Front half of the sealed electronics housing in an outdoor car charger. Datum: seam plane (z), centre line (x), y up.
- Seam outline, right half, mirrored: (15, 12.5, R20), (42.8, 31.6), (42.8, 45.7), (63.3, 45.7), all R6.2, (72.3, 51.9), (72.3, 223), both R10.
- Rear half: groove 3.4 wide, 3.2 deep, centred 0.4 outside the outline, with 3 mm sponge to press by a third. Screws 3.5 mm: x ±78.5, y 64, 136, 208; x ±49, y 39.5.
- Circuit board face at z -10.5; screws x ±61, y 90 and 212.
- Cover's inside: plane leaning back 7° through y 152, z 42.2; flanks falling 29.5° through x ±64, z 29.1; nose square to the socket's axis, 2.5 behind its rim; belly rising 34.5° to both sides from x 0, y -4.5. Rounded R25.5 between belly and flanks, R42.5 along the belly's middle, R6.5 round the nose.
- Socket barrel: D, radius 28.05, flat 21.05 above its axis; rim centre y 20.5, z 39.5, pointing 45° down; 100 N pull. Its flange is welded to this shell's inside, all round the opening.
- Light bar 3 x 60 at y 152, on a plate welded behind its slot; 12 mm touch electrode 40 above.

The cover fixes the outside: I follow its planes with 1.5 mm of air between, but 4 mm at the nose and at least 5.5 mm at the belly, where the flange stands out. The wall is 2.2 mm of polycarbonate V0, injection moulded in a two-plate tool that parts at the seam.

A 3.2 mm flange with ears takes the eight screws. Inside it a ridge 1.3 mm high enters the groove and presses the sponge to 1.9 mm. The outline's notches bring two screws close beside the socket, where the pull would open the seam.

Four towers reach down to the board. They are cored from the front, so that they do not become thick lumps.

The D-shaped opening leaves 0.3 mm around the barrel. The light slot widens outward, which gives it draft. Over the touch electrode a low boss fills the air gap to within 0.2 mm, because air there would weaken the signal.

The model, in CadQuery:

```python
"""Front shell. Here z counts from the wall behind the charger, so the seam lies at z = 48."""

from math import cos, radians, sin, tan
import cadquery as cq

DRAFT = 0.6
PILOT = 2.9
CLEAR = 4
HEIGHT = 256
WALL = 2.5
FACET_HALF = 64
TOP_Z = 80
EDGE_Z = 60
LEAN = 7
SWEEP = 29.5
KEEL_Y, KEEL_ANGLE, BELLY_R, CHIN_R, NOSE_R = -7.5, 34.5, 45, 28, 9
SLIT_Y = 152
SLIT_L = 60
TOUCH_V = 40
MOUTH, SOCKET_TILT, NOSE_SET = (0, 20.5, 87.5), 45, 6.5  # the rim is flush with the cover, the module's nose set back
WELL_R = 25.9
WELL_FLAT = 18.9
SHELL, SHELL_GAP, SHELL_HALF, SHELL_TOP, SHELL_FOOT, SHELL_INSET = 2.2, 4, 72.3, 223, 12.5, 8
RIM_Z = 48
FLANGE = 3.2
SEAL_AT = 0.4
GROOVE_H = 3.2
GASKET, SQUEEZE = 3, 1.1  # the sponge's free height, and how far the ridge presses it
NOTCH_X, NOTCH_Y, NOTCH_R = 49, 39.5, 6.2  # a screw in a notch on each side of the socket keeps the seam shut against the plug's pull
SHELL_SCREWS = [(s * 78.5, y) for s in (-1, 1) for y in (64, 136, 208)] + [(s * NOTCH_X, NOTCH_Y) for s in (-1, 1)]
BOARD_Z = 35.5
BOARD_T = 2
BOARD_TOP = BOARD_Z + BOARD_T
BOARD_SCREWS = [(s * 61, y) for s in (-1, 1) for y in (90, 212)]
FOIL_D = 12


def slope(angle):
    return tan(radians(angle))


def under(plane, inset):
    """The plane, moved so far inward."""
    return cq.Plane(plane.origin - plane.zDir * inset, plane.xDir, plane.zDir)


FACET = cq.Plane(
    (0, SLIT_Y, TOP_Z + (HEIGHT - SLIT_Y) * slope(LEAN)),
    (1, 0, 0),
    (0, sin(radians(LEAN)), cos(radians(LEAN))),
)
FLANK = cq.Plane(
    (FACET_HALF, 0, TOP_Z),
    (cos(radians(SWEEP)), 0, -sin(radians(SWEEP))),
    (sin(radians(SWEEP)), 0, cos(radians(SWEEP))),
)
KEEL = cq.Plane(
    (0, KEEL_Y, EDGE_Z),
    (cos(radians(KEEL_ANGLE)), sin(radians(KEEL_ANGLE)), 0),
    (
        sin(radians(KEEL_ANGLE)) * cos(radians(DRAFT)),
        -cos(radians(KEEL_ANGLE)) * cos(radians(DRAFT)),
        sin(radians(DRAFT)),
    ),
)
SOCKET = cq.Plane(MOUTH, (1, 0, 0), (0, -sin(radians(SOCKET_TILT)), cos(radians(SOCKET_TILT))))
GUIDE = under(FACET, SHELL_GAP + SHELL)


def dee(by):
    """The outline of the Type 2 well, grown all round."""
    return (
        cq.Sketch()
        .circle(WELL_R + by)
        .push([(0, WELL_FLAT + by + 50)])
        .rect(100, 100, mode="s")
        .reset()
        .vertices(">Y")
        .fillet(3 + by)
        .reset()
    )


def trim(body, plane):
    """Cuts off all that lies above the plane."""
    return body.cut(cq.Workplane(plane).rect(1000, 1000).extrude(500))


def on_planes(*planes):
    """A filter for the edges that lie on all the planes."""
    return lambda e: all(abs(p.toLocalCoords(e.positionAt(t)).z) < 1e-4 for p in planes for t in (0, 0.5, 1))


def keel_y(x, inset):
    return KEEL_Y + abs(x) * slope(KEEL_ANGLE) + inset / cos(radians(KEEL_ANGLE))


def keel_x(y, inset):
    return (y - keel_y(0, inset)) / slope(KEEL_ANGLE)


def shield(inset):
    """All that lies so far under the cover's skin: facet, flanks, chins, nose and belly."""
    nose, flank, keel = under(SOCKET, inset), under(FLANK, inset), under(KEEL, inset)
    body = cq.Workplane("XY").box(110, 300, 130, centered=False).translate((0, -30, -5))
    for plane in (under(FACET, inset), flank, keel, nose):
        body = trim(body, plane)
    body = body.edges().filter(on_planes(flank, keel)).fillet(CHIN_R - inset)
    body = body.mirror("YZ", union=True)
    body = body.edges().filter(on_planes(keel, cq.Plane.named("YZ"))).fillet(BELLY_R - inset)
    return body.edges().filter(on_planes(nose)).fillet(NOSE_R - inset)


def shell_corners(by):
    """The module's outline, grown all round; the third number rounds the corner."""
    half, foot, inset = SHELL_HALF + by, SHELL_FOOT - by, SHELL_INSET - by
    side, roof = NOTCH_X - NOTCH_R + by, NOTCH_Y + NOTCH_R - by
    notch = [(side, keel_y(side, inset), NOTCH_R + by), (side, roof, NOTCH_R - by), (keel_x(roof, inset), roof, NOTCH_R + by)]
    right = [(keel_x(foot, inset), foot, 20 + by), *notch, (half, keel_y(half, inset), 10 + by), (half, SHELL_TOP + by, 10 + by)]
    return right + [(-x, y, r) for x, y, r in right[::-1]]


def shell_plan(by):
    corners = shell_corners(by)
    plan = cq.Sketch().polygon([c[:2] for c in [*corners, corners[0]]])
    for x, y, r in corners:
        plan = plan.reset().vertices(cq.NearestToPointSelector((x, y, 0))).fillet(r)
    return plan.reset()


def shell_pad(by, height, draft=0):
    """The module's outline, extruded from the rim."""
    return cq.Workplane("XY", origin=(0, 0, RIM_Z)).placeSketch(shell_plan(by)).extrude(height, taper=draft)


def hood(inset):
    """The front shell's form, so far under its skin."""
    body = shell_pad(-inset, 110 - RIM_Z, 1).intersect(shield(SHELL_GAP + inset))
    return trim(body, under(SOCKET, NOSE_SET + inset))


def board_cones(d, start, end, draft=2.2):
    """A cone over each of the board's screws, narrowing downward from the given diameter."""
    height = start - end
    cone = cq.Solid.makeCone(d / 2, d / 2 - height * slope(draft), height, cq.Vector(0, 0, start), cq.Vector(0, 0, -1))
    return cq.Workplane("XY").pushPoints(BOARD_SCREWS).eachpoint(lambda loc: cone.moved(loc), True)


towers = (
    hood(SHELL / 2)
    .intersect(board_cones(11, 84, BOARD_TOP))
    .union(board_cones(11 - 2 * (84 - RIM_Z) * slope(2.2), RIM_Z, BOARD_TOP))
)

# fills the air gap behind the touch button
touch = (
    cq.Workplane(GUIDE)
    .workplane(offset=SHELL)
    .center(0, TOUCH_V)
    .circle((FOIL_D + 1) / 2)
    .extrude(SHELL_GAP - WALL - 0.2, taper=LEAN + 3)
)

tabs = (
    cq.Workplane("XY", origin=(0, 0, RIM_Z))
    .pushPoints([(x - 2 * x / abs(x), y) for x, y in SHELL_SCREWS])
    .placeSketch(cq.Sketch().rect(12, 8).vertices().fillet(3.5).reset())
    .extrude(FLANGE, taper=DRAFT)
)

# tongue that presses the sponge gasket
tongue_h = -GROOVE_H + GASKET - SQUEEZE
tongue = shell_pad(SEAL_AT + 0.7, tongue_h).cut(shell_pad(SEAL_AT - 0.7, tongue_h))

barrel_hole = cq.Workplane(SOCKET).workplane(offset=-30).placeSketch(dee(2.45)).extrude(50)

slit = (
    cq.Workplane(GUIDE)
    .workplane(offset=5)
    .workplane(invert=True)
    .slot2D(SLIT_L + 2.4, 5.1, 90)
    .extrude(5.2, taper=LEAN + 3)
)

clear_holes = (
    cq.Workplane("XY", origin=(0, 0, RIM_Z))
    .pushPoints(SHELL_SCREWS)
    .circle(CLEAR / 2)
    .extrude(FLANGE)
)

pilot_holes = (
    cq.Workplane("XY", origin=(0, 0, BOARD_TOP))
    .pushPoints(BOARD_SCREWS)
    .circle(PILOT / 2)
    .extrude(12, taper=DRAFT)
)

result = (
    hood(0)
    .union(touch)
    .union(shell_pad(FLANGE, FLANGE, DRAFT))
    .union(tabs)
    .cut(hood(SHELL))
    .union(towers)
    .union(tongue)
    .cut(barrel_hole)
    .cut(board_cones(7, 84, BOARD_TOP + 14))
    .cut(slit)
    .cut(clear_holes)
    .cut(pilot_holes)
)
```
